A 270 mm spool of welding wire turns at the rear of a robot. A guard keeps hands and sleeves away from it, yet the operator must see how much wire is left. This part is the guard's back wall.

From the spool's axis:
- A curved clear acrylic band, 330 mm outside and 4 mm thick, is glued to its front face. The band weighs 0.5 kg and has no other support.
- Behind lies a steel bracket, in front the spindle's 90 mm flange. Three M6 screws on a 74 mm circle join them.
- Steel sleeves 12 mm across on those screws keep bracket and flange 4.2 mm apart.
- The spool's weight and the screws' clamping force must not pass through this part.

Indoors, with dust and stray spatter. One per machine, 600 machines a year.

Clear acrylic sheet lets the wire be seen and glues well to the acrylic band. It is laser-cut, which leaves a smooth edge. The cut also leaves stress at the rim, where glue can craze the acrylic, extruded sheet above all. So the disc is annealed for two hours at 70 to 80 °C and cooled slowly before the band is glued on.

The disc is 330 mm across, so the band stands on its face, flush at the rim, with its full 4 mm of edge in the glue.

Acrylic cracks when it is clamped under screws. The disc is 4 mm thick in a gap of 4.2 mm, and its three holes are 12.2 mm for sleeves of 12 mm. That gap is too small for cast sheet, which may be 0.8 mm over its nominal 4 mm and would be clamped. The sheet must be extruded, which keeps within 5%, or 0.2 mm, and any that measures over 4.1 mm is refused. The sleeves carry the clamping force and the spool, while the disc hangs on them with 0.1 mm of play all round. It bears only itself, about 0.4 kg, and the band. There is no hole in the middle, because the spindle's flange ends in front of the disc.

CAD program (OpenSCAD, mm):

```openscad
// Guard disc.

$fn = 360;

GUARD_D = 330;
GUARD_T = 4;
SPACER_D = 12;  // steel spacers carry the spindle's screws through the guard, so that the acrylic isn't clamped
SPINDLE_PCD = 74;
SPINDLE_SCREWS = 3;
SPINDLE_START = 75;
eps = 0.01;

// Children evenly round the z axis.
module ring(pcd, count, start = 0) {
    for (k = [0 : count - 1])
        rotate([0, 0, start + 360 * k / count])
            translate([pcd / 2, 0, 0])
                children();
}

difference() {
    cylinder(d = GUARD_D, h = GUARD_T);
    translate([0, 0, -eps])
        ring(SPINDLE_PCD, SPINDLE_SCREWS, SPINDLE_START)
            cylinder(d = SPACER_D + 0.2, h = GUARD_T + 2 * eps, $fn = 96);
}
```
